A robot wrist has a pair of mitre gears, module 2, 25 teeth, 20° pressure angle. One gear sits in a cartridge that slides into the wrist along that gear's axis. The cartridge also carries, on the same axis, one gear of a smaller mitre pair, module 1.5, 20 teeth, 20° pressure angle, which has a shim of its own behind it.

- Needed: a means to set the gears' backlash at assembly by fixing how deep the cartridge goes.
- Cartridge body: Ø56. Its flange: Ø76, with four M4 screws on a 66 mm circle, the first at 45°.
- The wrist's end face is flat and square to the axis.
- The nominal gap between flange and face is 0.5 mm.
- The setting must not drift under reversing load, and must survive grease and damp.
- One per wrist, 200 wrists a year.

Set screws could fix the depth, but they can creep and tilt the cartridge. A flat ring clamped between the two faces keeps it square, and is chosen by thickness once the gears have been measured.

The effect is easy to predict. Moving one mitre gear along its axis changes the backlash by 2 × tan 20° × sin 45° = 0.51 of the movement, so 0.1 mm of shim is worth about 0.05 mm at the teeth. The nominal ring is 0.5 mm. The ring moves the smaller gear too, and changes that pair's backlash by as much, so the shim behind the smaller gear is picked after the ring, before that gear is fixed to its shaft.

Stainless 304 does not rust in the joint, and the laser cuts every thickness from the same drawing. The 56.5 mm bore slips over the cartridge body, and the 75 mm outside stays just within the flange, so nearly the whole face is supported. Four 4.5 mm holes let the flange's own screws pass and hold the ring. More than 2 mm of metal remains beside each hole.

The model, in build123d:

```python
"""Bevel shim. Chosen by thickness to set the mitre gears' backlash."""

import math
from typing import NamedTuple
from build123d import *

X, Y, Z = Vector(1, 0, 0), Vector(0, 1, 0), Vector(0, 0, 1)
FLOOR = Location()
REAM_STOCK = 0.2
UP = (Align.CENTER, Align.CENTER, Align.MIN)
PITCHES = {3: 0.5, 4: 0.7, 5: 0.8, 6: 1, 8: 1.25, 10: 1.5, 12: 1.75, 16: 2}
TAP_DRILLS = {3: 2.5, 4: 3.3, 5: 4.2, 6: 5, 8: 6.8, 10: 8.5, 12: 10.2, 16: 14}
FINE, PORT_THREAD = {10: 1, 16: 1.5, 40: 1.5}, 12  # pitches of plugs and glands; how deep their ports are tapped at most
CLEAR = {3: 3.4, 4: 4.5, 5: 5.5, 6: 6.6, 8: 9, 10: 11, 12: 13.5}


class Holes(NamedTuple):
    """Like holes: their mouths, the way out of the metal, size and depth from the mouth."""
    name: str
    spots: list
    way: Vector
    d: float
    depth: float
    kind: str = "drill"  # through; or ream (blind), ream full (to the drill's point), ream through, tap (blind), tap through, port (through, with a fine thread at its mouth)
    sink: tuple = None  # counterbore or spot face: diameter, depth


def across(way):
    """The two directions from which angles round an axis count."""
    return (Z, Y) if abs(way.X) > 0.99 else (X, Z) if abs(way.Y) > 0.99 else (X, Y) if abs(way.Z) > 0.99 else (Y, way.cross(Y)) if abs(way.Y) < 0.01 else (Z, way.cross(Z))


def facing(at, way, turn=0):
    """A place whose z is way and whose x lies at an angle round it."""
    u, v = across(way)
    return Location(Plane(at, u * math.cos(math.radians(turn)) + v * math.sin(math.radians(turn)), way))


def polar(centre, way, radius, angles):
    return [(facing(centre, way, a) * Pos(radius, 0, 0)).position for a in angles]


def circle_of(centre, way, d, count, start=0):
    return polar(centre, way, d / 2, [start + 360 * k / count for k in range(count)])


def outline(points):
    """A polygon of (x, y) or (x, y, corner radius)."""
    with BuildSketch() as sketch:
        Polygon(*[p[:2] for p in points], align=None)
        for x, y, *radius in points:
            if radius:
                fillet(sketch.vertices().sort_by_distance((x, y, 0))[0], radius[0])
    return sketch.sketch


def chamfered(points):
    """The corners of a turned outline of (diameter, z) or (diameter, z, chamfer), as (radius, z)."""
    corners, out = [Vector(p[0] / 2, p[1]) for p in points], []
    for k, point in enumerate(points):
        here, sides = corners[k], (corners[k - 1], corners[(k + 1) % len(points)])
        out += [here + (side - here).normalized() * point[2] for side in sides] if len(point) > 2 else [here]
    return [(p.X, p.Y) for p in out]


def section(points, place=FLOOR):
    """The half section of a round piece, to revolve about the z of place."""
    return outline(chamfered(points)).moved(place * Location(Plane.XZ))


def turned(points, place=FLOOR):
    with BuildPart() as body:
        revolve(section(points, place), Axis(place.position, Plane(place).z_dir))
    return body.part


def cut_holes(*sets):
    """Threads are plain at the major diameter; the tap drill runs three pitches past a blind one."""
    for holes in sets:
        points = [(0, 6), (holes.sink[0], 6), (holes.sink[0], -holes.sink[1]), (holes.d, -holes.sink[1])] if holes.sink else [(0, 1), (holes.d, 1)]
        points.append((holes.d, -min(holes.depth, PORT_THREAD) if holes.kind == "port" else -holes.depth))
        if holes.kind == "port" and holes.depth > PORT_THREAD:
            points += [(holes.d - FINE[holes.d], -PORT_THREAD), (holes.d - FINE[holes.d], -holes.depth)]
        if holes.kind == "tap":
            points += [(TAP_DRILLS[holes.d], -holes.depth), (TAP_DRILLS[holes.d], -holes.depth - 3 * PITCHES[holes.d])]
        if holes.kind == "ream":
            points += [(holes.d - REAM_STOCK, -holes.depth), (holes.d - REAM_STOCK, -holes.depth - 1)]
        cutter = turned([*points, (0, points[-1][1])])
        with Locations(*[facing(spot, holes.way) for spot in holes.spots]):
            add(cutter, mode=Mode.SUBTRACT)


CARTRIDGE_PILOT = 76
CARTRIDGE_D, SHIM = 56, 0.5
SHIM_SIZE = (CARTRIDGE_D + 0.5, CARTRIDGE_PILOT - 1)
CARTRIDGE_SCREWS = (66, 4, 45)

with BuildPart() as shim:
    Cylinder(SHIM_SIZE[1] / 2, SHIM, align=UP)
    Hole(SHIM_SIZE[0] / 2)
    cut_holes(Holes("Screws", circle_of((0, 0, SHIM), Z, *CARTRIDGE_SCREWS), Z, CLEAR[4], SHIM))

result = shim.part
```
